A mesh fence surrounds a pallet changer. Where a run of fence ends, a post holds the last panel. Heights are from the floor.

The post
- stands on a 12 mm foot plate, 40 mm wide, welded under it;
- finishes level with the panel's top at 1,986 mm, where a plastic insert for 40 mm square tube closes it;
- holds the panel's 30 mm upright by two M6 screws on the centre line of one face, at 500 and 1,650 mm, driven from the panel's side;
- in two of three cases also takes short 30 mm rails, welded to a neighbouring face at 185, 1,085 and 1,971 mm.

It carries half of a 28 kg panel at most. Panels must come off for service without access to the inside of the post. 120 posts a year, indoors.

The insert sets the outside at 40 mm square, and I choose a 3 mm wall in S235. That is too thin to tap for M6, and nobody can reach a nut inside, so the panel screws go into blind rivet nuts. The post only needs a 9 mm hole for each, in one wall.

Sawn square, the post is 1,974 mm long, which with the 12 mm foot brings its top to 1,986 mm. The two holes are then 488 and 1,638 mm above its lower end. The other three faces stay plain, so the same post serves with or without welded rails.

Powder coating follows the welding of foot and rails. The rivet nuts are set afterwards, which keeps their threads clean.

The model, in OpenSCAD:

```openscad
// End post, upright along z about its middle: z = 0 is 999 mm above the floor. The panel's face is at +x.

$fn = 96;

PLATE = 12;
SLIM_W = 40;
SLIM_H = 40;
SLIM_WALL = 3;
RIVET_NUT_OUTSIDE = 9;
GUARD_TOP = 1986;
GUARD_POST_LENGTH = GUARD_TOP - PLATE;
POST_Z = PLATE + GUARD_POST_LENGTH / 2;
PANEL_SCREW_Z = [500, 1650];
CORNER_RADIUS = 2 * SLIM_WALL;
eps = 0.01;

module rectangle_rounded(w, h, r) {
    offset(r = r)
        square([w - 2 * r, h - 2 * r], center = true);
}

module box_section(w, h, wall, r) {
    difference() {
        rectangle_rounded(w, h, r);
        rectangle_rounded(w - 2 * wall, h - 2 * wall, r - wall);
    }
}

// Holes for rivet nuts.
module post_screws(heights, middle) {
    for (z = heights)
        translate([SLIM_W / 2 + eps, 0, z - middle])
            rotate([0, -90, 0])
                cylinder(d = RIVET_NUT_OUTSIDE, h = SLIM_WALL + 2 * eps);
}

difference() {
    linear_extrude(height = GUARD_POST_LENGTH, center = true)
        box_section(SLIM_W, SLIM_H, SLIM_WALL, CORNER_RADIUS);
    post_screws(PANEL_SCREW_Z, POST_Z);
}
```
